This gear drives a robot's carriage along a floor rail by rolling on a fixed rack.

- Rack: helical, left-hand (seen from the pinion, its teeth lean to the left as they rise), normal module 3, 10 mm pitch along the rail, 29 mm wide.
- Speed: 750 mm/s when the gearbox shaft turns at 150 rpm.
- Shaft: vertical, 40.04 mm diameter, with a 12 mm key standing 3 mm proud. Measured from the rack's mid-height, its shoulder is 45 mm above and its end 12 mm below. A 52 mm end disc is screwed on from below.
- Force at the teeth: 3.7 kN continuous, 9 kN peak, reversing at every stroke.
- Oil is fed to the teeth; bellows keep most of the mist away.
- Yearly need: 100.

At 150 rpm, 750 mm/s means 300 mm a turn. With a 10 mm pitch that is 30 teeth, on a pitch radius of 47.7 mm. The helix follows from the rack: 3π against 10 mm gives 19.5°, right-hand to mesh with the left-hand rack.

The face is 26 mm wide, 1.5 mm inside the rack on each side, so a small height error costs no contact. At the 9 kN peak the tooth root sees roughly 310 MPa, reversing. That calls for a hard skin on a tough core: 16MnCr5, turned, hobbed, case hardened, then ground in the bore.

A 64 mm hub runs up to the shaft's shoulder and clears the rack's tips by over 12 mm. It lengthens the grip to 57 mm. A loose key would hammer at each reversal, so the 40 mm bore is shrunk on. The 0.04 mm grip gives about 64 MPa and holds some 1,100 N m, against a peak of 9,000 × 0.0477 = 430 N m. The key is a reserve.

The part in CadQuery (millimetres):

```python
"""Rail pinion."""

import math
import cadquery as cq


def polar(radius, angle):
    return radius * math.cos(math.radians(angle)), radius * math.sin(math.radians(angle))


LEAD_IN = 0.5
BACKLASH = 0.08
RACK_MODULE = 3
RACK_PITCH = 10
PINION_TEETH = 30
HELIX = math.degrees(math.acos(RACK_MODULE * math.pi / RACK_PITCH))
PINION_R = PINION_TEETH * RACK_PITCH / (2 * math.pi)
PINION_W, PINION_HUB, PINION_BORE, PINION_KEY, PINION_KEY_ROOM = 26, (64, 45), 40, 12, 3.3


def tooth_angle(module, teeth, radius, helix=0, backlash=BACKLASH):
    """Half the angle that an involute tooth fills at this radius."""
    slant = math.cos(math.radians(helix))
    pitch_r, pressure = module * teeth / 2 / slant, math.atan(math.tan(math.radians(20)) / slant)
    there = math.acos(min(pitch_r * math.cos(pressure) / radius, 1))
    return math.degrees(math.pi / 2 / teeth - backlash / 2 / pitch_r + math.tan(pressure) - pressure - math.tan(there) + there)


def gear_outline(module, teeth, plane, helix=0):
    """Involute teeth, one of them on +x."""
    pitch_r = module * teeth / 2 / math.cos(math.radians(helix))
    flank = [(r := pitch_r + module * h, tooth_angle(module, teeth, r, helix)) for h in (-1.25, -0.7, -0.2, 0.4, 1)]
    step = 360 / teeth
    rim = plane.moveTo(*polar(flank[0][0], -flank[0][1]))
    for k in range(teeth):
        rising = [polar(r, k * step - half) for r, half in flank]
        falling = [polar(r, k * step + half) for r, half in flank[::-1]]
        if k:
            rim = rim.lineTo(*rising[0])
        rim = (
            rim.spline(rising[1:], includeCurrent=True)
            .lineTo(*falling[0])
            .spline(falling[1:], includeCurrent=True)
        )
    return rim.close()


def keyed_bore(d, start, end, key, room):
    """The cutter for a bore with lead-ins at both ends and a keyway."""
    r = d / 2
    bore = (
        cq.Workplane("XZ")
        .polyline([
            (0, start), (r + LEAD_IN, start), (r, start + LEAD_IN),
            (r, end - LEAD_IN), (r + LEAD_IN, end), (0, end),
        ])
        .close()
        .revolve(360, (0, 0, 0), (0, 1, 0))
    )
    keyway = (
        cq.Workplane("XY", origin=(0, 0, start))
        .box(r + room, key, end - start, centered=(False, True, False))
    )
    return bore.union(keyway)


twist = math.degrees(PINION_W * math.tan(math.radians(HELIX)) / PINION_R)
base = cq.Workplane("XY", origin=(0, 0, -PINION_W / 2)).transformed(rotate=(0, 0, -twist / 2))
teeth = gear_outline(RACK_MODULE, PINION_TEETH, base, HELIX).twistExtrude(PINION_W, twist)
hub = cq.Workplane("XY").circle(PINION_HUB[0] / 2).extrude(PINION_HUB[1])

result = teeth.union(hub).cut(
    keyed_bore(PINION_BORE, -PINION_W / 2, PINION_HUB[1], PINION_KEY, PINION_KEY_ROOM)
)
```
